A force sensor in a balancing machine's pedestal is squeezed between a 30 mm thick tongue and the stand, and the same part is wanted on both sides of it: as a fixed abutment, and as the screw that sets the preload. From the tongue's middle, the stand has an ear with an M12 thread from 55 to 80 mm on each side, and room up to 148 mm. On one side the part presses on the sensor's 14 mm end face at 37 mm; on the other it presses at 21.3 mm on a stack of disc springs, 8.2 mm in bore and 6.3 mm high, behind which the tongue has a 10.2 mm bore that must stay untouched. Half a turn sets 2.3 kN, after which the part is locked, and a knock may add an estimated 11 kN; with four per machine, the year takes 120.

One shape can serve both places if its tip presses on the sensor and its shoulder on the springs. The tip is 8 mm across and 14 mm long. It threads the disc springs on itself and enters the tongue's bore with 1.1 mm of air all round, so no force slips past the sensor.

Behind it an M12 thread runs to 80 mm. On the spring side it then ends at 87.3 mm, just past a 6 mm locknut on the ear. On the sensor's side it begins at 51 mm and fills the whole ear.

For the spanner there is a hexagon of 8 mm across flats. It measures 9.2 mm over its corners, so the locknut passes over it.

The rod is turned from C45 and hardened, for the tip's sake: its chamfer leaves a face of 6 mm, and a knock on top of the preload gives 13,300 / 28.3 = 470 MPa there.

The model, in OpenSCAD:

```openscad
// Preload rod.

$fn = 96;

ROD_L = 80;
ROD_D = 12;
ROD_TIP = 14;
ROD_TIP_D = 8;
HEX_AF = 8;
HEX_L = 8;
EDGE = 1;
eps = 0.01;


// A shaft along z from z = 0 to h, with a chamfer at both ends.
module chamfered_shaft(d, h, edge) {
    rotate_extrude()
        polygon([
            [0, 0],
            [d / 2 - edge, 0],
            [d / 2, edge],
            [d / 2, h - edge],
            [d / 2 - edge, h],
            [0, h]
        ]);
}


module hexagon(af, height) {
    cylinder(r = af / 2 / cos(30), h = height, $fn = 6);
}


union() {
    // The tip runs on into the body, so only its free end is chamfered.
    chamfered_shaft(ROD_TIP_D, ROD_TIP + 2 * EDGE, EDGE);

    translate([0, 0, ROD_TIP])
        chamfered_shaft(ROD_D, ROD_L - ROD_TIP, EDGE);

    translate([0, 0, ROD_L - eps])
        hexagon(HEX_AF, HEX_L + eps);
}
```
